Design the link between a micro servo and the wing it beats. All heights are from the top of the servo's collar, along the output axis.

The output shaft ends at 3.0 mm. Its spline, 15 teeth, 3.9 mm over the tips and 3.4 at the roots, covers the first 2.2 mm; a plain tapered nose follows. The shaft's end has an M1.6 thread 4 mm deep.

The wing's root has a pocket, 3.5 mm wide and 1.9 mm deep along the axis, from height 2.7 to 4.6. It runs from 7.2 to 18 mm out from the axis. Its servo-side wall is 1.1 mm thick, and 1.7 mm holes cross the pocket's centre line at 9.5 and 16.4 mm. Wings are changed at the flying site, with access from the servo side only.

Torque reverses up to 8 times a second and reaches 0.11 N m when a wing is blocked. We need 40 a year.

The pocket leaves room for a blade of only 3.2 × 1.6 mm. At the first screw hole, stall puts up to 110 N mm on a section modulus of 2.4 mm³, or 46 MPa. That is too much for a printed plastic and easy for 7075 aluminium, so the arm is milled from flat bar and anodised.

The 6 mm hub is 4 mm long. Its spline is broached 2 mm deep in a pilot that runs on to 2.7 mm, which leaves room for the chips; a 3.5 mm drill then shears them off. The pilot's floor seats on the shaft's end, so the axial screw clamps metal to metal and the hub stays 0.3 mm clear of the collar. A shallow recess takes the screw's head.

The blade is tapped M1.6 at 9.5 and 16.4 mm, so the wing's screws need no nuts. Fillets of 2 mm join it to the hub, and its tip is chamfered to enter the pocket.

The part in build123d (millimetres):

```python
"""Servo arm. The spline takes the torque; the blade goes into the pocket in the wing's root.
z = 0 is the hub's inner face, 0.3 above the top of the servo's collar; z points away from the servo."""

from build123d import *

SPLINE_TEETH, SPLINE_D, SPLINE_ROOT = 15, 3.9, 3.4  # micro servo spline 3.9 x 15
SPLINE_L = 2
SPLINE_PLAY = 0.04
M16 = 1.6
M16_CLEAR = 1.7
LEAD_IN = 0.3
HUB_D, HUB_L = 6, 4
SPLINE_PILOT, SPLINE_DEPTH = 3.4, 2.7  # the pilot runs on past the teeth, as room for the broach's chips
SPLINE_BORE, BORE_DEPTH = 3.5, 2.1  # drilled after broaching, which shears the chips off
RECESS_D, RECESS_DEPTH = 3.4, 0.4
ARM_L, ARM_W, ARM_T = 18, 3.2, 1.6
ARM_BLEND, ARM_TIP = 2, 0.5
ROOT_SCREWS_AT = (9.5, 16.4)  # the pair clamps the wing's root to the blade and carries the reversing torque without play


def polar(length, angle):
    return Vector(length, 0).rotate(Axis.Z, angle)


def star(outer, inner):
    """The corners of the spline's serration."""
    return [polar((inner if k % 2 else outer) / 2, k * 180 / SPLINE_TEETH) for k in range(2 * SPLINE_TEETH)]


def arm_outline():
    with BuildSketch() as outline:
        Circle(HUB_D / 2)
        Rectangle(ARM_L, ARM_W, align=(Align.MIN, Align.CENTER))
        fillet(outline.vertices().filter_by_position(Axis.X, 1, HUB_D / 2), ARM_BLEND)
        chamfer(outline.vertices().group_by(Axis.X)[-1], ARM_TIP)
    return outline.sketch


with BuildPart() as arm:
    Cylinder(HUB_D / 2, HUB_L, align=(Align.CENTER, Align.CENTER, Align.MIN))
    with BuildSketch(Plane.XY.offset(HUB_L - ARM_T)):
        add(arm_outline())
    extrude(amount=ARM_T)
    with Locations(Plane.XY.reverse()):
        Hole(SPLINE_PILOT / 2, SPLINE_DEPTH)
        CounterSinkHole(SPLINE_BORE / 2, SPLINE_BORE / 2 + LEAD_IN, BORE_DEPTH, 90)
    with BuildSketch():
        Polygon(*star(SPLINE_D + SPLINE_PLAY, SPLINE_ROOT + SPLINE_PLAY), align=None)
    extrude(amount=SPLINE_L, mode=Mode.SUBTRACT)
    with Locations((0, 0, HUB_L)):
        CounterBoreHole(M16_CLEAR / 2, RECESS_D / 2, RECESS_DEPTH)
    with Locations(*[(x, 0, HUB_L) for x in ROOT_SCREWS_AT]):
        Hole(M16 / 2)  # tapped M1.6

result = arm.part
```
